- Holds the radio handset of a cargo cart on the chassis's flat rear wall while nobody carries it.
- Handset: 130 wide, 50 high, 35 deep, lying against the wall, keys upward. It must lift out with one gloved hand and not rattle out on rough yards.
- Datum: wall face, middle of the handset. The wall ends 74 mm to one side; a radio module begins 76 mm to the other.
- The deck overhangs the wall by 50 mm, and nothing may stick out past it. Its edge is 186 mm above the pocket's underside.
- Load: the 140 g handset, and now and then a knee or a crate.
- Outdoors: rain must run out.
- One per cart, 400 a year; the wall is aluminium sheet.

The rear wall can serve as the pocket's back, so the piece needs only a face, two ends and a floor. All are folded from one laser-cut blank of 2 mm 5052, which can be welded straight to the wall.

Inside it is 133 × 38 mm, giving the handset 1.5 mm of play all round. With its face it stands 40 mm off the wall, 10 mm inside the deck's overhang, and its 137 mm width fits between module and wall end.

The height is 36 mm. The handset stands on the 2 mm floor, so its top 16 mm shows: enough to grip with a glove, while two thirds of it stays held.

Floor and ends are separate flaps. The floor stops 2 mm short of each end, and those open corners let rain out with no drain hole. The piece is tumbled to take the edge off wherever a hand reaches in.

The model, in OpenSCAD:

```openscad
// Handset pocket. Two ends and a floor folded from its face; y is up, and the rear wall closes it at z = 0.

$fn = 96;

SHEET = 2;
BEND_R = SHEET;  // inside radius
HANDSET = [130, 50, 35];
POCKET_H = 36;
POCKET_PLAY = 1.5;

POCKET_HALF = HANDSET[0] / 2 + POCKET_PLAY;  // inside
POCKET_DEEP = HANDSET[2] + 2 * POCKET_PLAY;  // inside

x = POCKET_HALF + SHEET / 2;
z = POCKET_DEEP + SHEET / 2;
corner = SHEET + BEND_R;

function unit(v) = v / norm(v);

// One side of the sheet, with radius r at its bends; middle is the radius of the middle line.
function side(points, r, middle) =
    let (last = len(points) - 1, steps = $fn / 4)
    [
        points[0] - (r - middle) * unit(points[2] - points[1]),
        for (i = [1 : last - 1])
            let (
                u = unit(points[i - 1] - points[i]),
                v = unit(points[i + 1] - points[i]),
                centre = points[i] + middle * (u + v)
            )
            for (k = [0 : steps])
                let (a = 90 * k / steps)
                centre - r * (cos(a) * v + sin(a) * u),
        points[last] - (r - middle) * unit(points[last - 2] - points[last - 1])
    ];

// Section of bent sheet along its middle line; the inside radius is one thickness.
// The bends are square and all turn the same way.
module folded(points, thickness = SHEET) {
    outside = side(points, 2 * thickness, 1.5 * thickness);
    inside = side(points, thickness, 1.5 * thickness);
    polygon(concat(outside, [for (i = [len(inside) - 1 : -1 : 0]) inside[i]]));
}

module pocket() {
    union() {
        // face and ends
        translate([0, POCKET_H, 0])
            rotate([90, 0, 0])
                linear_extrude(height = POCKET_H - corner)
                    folded([[-x, 0], [-x, z], [x, z], [x, 0]]);

        // face and floor
        rotate([90, 0, 90])
            linear_extrude(height = 2 * (POCKET_HALF - BEND_R), center = true)
                folded([[POCKET_H, z], [SHEET / 2, z], [SHEET / 2, 0]]);
    }
}

pocket();
```
